This is the moving rod of an electric cylinder, pushing and pulling 4.5 kN. A ball screw reaches up inside it. Heights are from its inner end, with the rod drawn in.

- Piston: the rod's end seats on a web at 0. Thread M28 x 1.5 up to 12 mm, then a 30 mm H7 pilot to 16 mm, where the piston ends.
- Screw: 20 mm across, with a loose guide ring that runs in the rod's bore. The tip reaches 125 mm.
- Outer end: takes a screwed end piece, M24 x 1.5, 16 mm long, tightened to 40 N m.
- Bush and wiper for a 30 mm f7 rod. The front boss ends at 159 mm, and the rod must stand out at least 10 mm. Fully out, the bush begins 21.5 mm from the rod's inner end.
- The screw displaces 31 cm³ of air a stroke. That air must reach the barrel.
- Dusty air outside. 500 a year.

The screw has to vanish into the rod, so I start from cold-drawn C45 tube. A 22 mm bore clears the 20 mm screw and leaves a 4 mm wall. The outside is turned, ground to 29.94 mm and hard-chromed up to 30 f7, for the bush and wiper.

The inner thread with its relief is 13 mm long, 1 mm more than the piston's. The rod's end therefore meets the web before its shoulder touches, and a push goes straight through. The thread relief there, 26 mm over the 22 mm bore, is the weakest section: 4,500 / 151 = 30 MPa.

The air leaves by a 2 mm hole centred at 18 mm. That is the only free stretch: the piston covers everything below 16 mm, and the bush begins at 21.5 mm when the rod is out.

At 175 mm long, the rod stands 16 mm out of the boss when drawn in. The outer socket is 20 mm deep, with an undercut at its floor.

The model, in build123d:

```python
"""Rod."""

from build123d import *

EDGE = 0.5
LEAD_IN = 1  # where a seal or a thread starts
RELIEF, RELIEF_UNDER, UNDERCUT = 3, 2, 0.5  # a thread's relief: its width, how far under an outside thread, how far over an inside one
PISTON_L = 26
COLLAR_L = 9
WEB_Z = 15
WEB_T = 4
ROD_PILOT = 4
ROD_D, ROD_L, ROD_PLAY = 30, 175, 0.06  # ground this much under size, it is 30 f7 with its chrome
ROD_BORE, ROD_THREAD, END_THREAD, END_SPIGOT_L = 22, 28, 24, 16
ROD_THREAD_L = PISTON_L + COLLAR_L - WEB_Z - WEB_T - ROD_PILOT + 1
VENT_D, VENT_Z = 2, 18  # the hollow rod breathes into the barrel, between the piston's collar and the bush
ROD_OUT = [(ROD_THREAD, 0, LEAD_IN), (ROD_THREAD, ROD_THREAD_L), (ROD_D - ROD_PLAY, ROD_THREAD_L, EDGE), (ROD_D - ROD_PLAY, ROD_L, EDGE)]
END_SOCKET_L = END_SPIGOT_L + RELIEF + 1
ROD_IN = [(ROD_BORE, 0, EDGE), (ROD_BORE, ROD_L - END_SOCKET_L), (END_THREAD, ROD_L - END_SOCKET_L), (END_THREAD, ROD_L, EDGE)]


def half_section(outside, inside=None):
    """The sketch that a turned piece is revolved from."""
    corners = outside + (inside or [(0, outside[0][1]), (0, outside[-1][1])])[::-1]
    with BuildSketch(Plane.XZ) as section:
        Polygon(*[(d / 2, z) for d, z, *_ in corners], align=None)
        for d, z, *size in corners:
            if size:
                chamfer(section.vertices().sort_by_distance((d / 2, z, 0))[0], size[0])
    return section.sketch


def groove(d0, d1, z, width):
    """A square groove between two diameters."""
    with BuildSketch(Plane.XZ) as section:
        with Locations((min(d0, d1) / 2, z)):
            Rectangle(abs(d1 - d0) / 2, width, align=Align.MIN)
    revolve(section.sketch, Axis.Z, mode=Mode.SUBTRACT)


with BuildPart() as rod:
    revolve(half_section(ROD_OUT, ROD_IN), Axis.Z)
    groove(ROD_THREAD - RELIEF_UNDER, ROD_THREAD, ROD_THREAD_L - RELIEF, RELIEF)
    groove(END_THREAD - 1, END_THREAD + UNDERCUT, ROD_L - END_SOCKET_L, RELIEF)
    with Locations(Location((ROD_D / 2, 0, VENT_Z), (0, 90, 0))):
        Hole(VENT_D / 2, ROD_D / 4)

result = rod.part
```
